A planer's chips fall into a shallow plastic (ABS) hood under the table and are sucked out at its far end. The far part of the hood needs closing on top, or the extractor draws air there and not at the knives.

Sizes along the machine are from the cutter's axis:

- Hood rim: 256 mm wide out to 238 mm, then narrowing to 88 mm at 294 mm; corner radius 10 mm, wall 2.5 mm.
- Below the rim, the hood's inside leans 12.5° toward the cutter on its way down, and closes in by 2° all round.
- The hood must stay open from the cutter to at least 100 mm.
- Table sides pass 2.4 mm above the rim.
- The joint must be airtight, and is never opened.
- Chips, dust and light suction; 4,000 a year.

The lid is a flat ABS moulding, the same plastic as the hood, so the two can be welded ultrasonically. That seals the whole rim in one stroke, without screws that chips could catch on. But it takes a ridge that melts first: two flat faces would weld in patches and leak. So the underside has a ridge 0.4 mm high and 0.8 mm wide, its middle 1 mm in from the lid's edge, all along the hood's rim. Its sides slope at 45° to a crest 0.1 mm wide, where the melting starts.

It is 2 mm thick. The ridge has a section of 0.2 mm²; melted and spread over the 2 mm of rim under the lid, it lifts the lid by about 0.1 mm. That leaves 0.3 mm under the table's sides.

It starts 116 mm from the cutter with a straight edge and follows the rim from there, drawn in by 0.5 mm so that it never stands out past the hood.

A lip on the underside, 1.5 mm thick and 2.5 mm deep, drops inside the hood's wall with 0.25 mm of play. It centres the lid for welding, stiffens its edge and keeps the thin walls from being sucked inward. The straight edge has no lip, so chips pass under it freely.

At the far end that play alone isn't enough. Over the lip's depth the hood's wall comes in there by 2.5 × (tan 12.5° + tan 2°) = 0.64 mm, so the lip would foul it by 0.4 mm. The whole lip therefore sits 0.65 mm toward the cutter, which leaves 0.25 + 0.65 - 0.64 = 0.26 mm at its lower edge; the play along the parallel sides stays as it is.

All of it lies in one direction of draw, so the mould needs no slides.

The part in CadQuery (millimetres):

```python
"""Hood lid."""

import cadquery as cq

HALF = 127
HOOD_WALL = 2.5
LID_END = -116
LID_T = 2
LIP_SHIFT = 0.65  # toward the cutter, as the hood's end wall leans in
HOOD = [(62, HALF + 1), (-238, HALF + 1), (-294, 44)]


def hood_plan(inset, height):
    """The hood's plan with rounded corners, drawn in by inset and extruded."""
    return (
        cq.Workplane("XY")
        .polyline(HOOD + [(x, -y) for x, y in reversed(HOOD)])
        .close()
        .offset2D(-inset, "intersection")
        .extrude(height)
        .edges("|Z")
        .fillet(10 - inset)
    )


lip = hood_plan(HOOD_WALL + 0.25, -2.5).cut(hood_plan(HOOD_WALL + 1.75, -2.5))  # locating lip
lip = lip.translate((LIP_SHIFT, 0, 0))
ridge = hood_plan(1.1, -0.4).cut(hood_plan(1.9, -0.4)).faces("<Z").edges().chamfer(0.35)  # melts first in the weld
beyond_end = cq.Workplane("YZ", origin=(LID_END, 0, 0)).rect(4 * HALF, 4 * HALF).extrude(200)

lid = hood_plan(0.5, LID_T).union(lip).union(ridge).cut(beyond_end)

result = lid
```
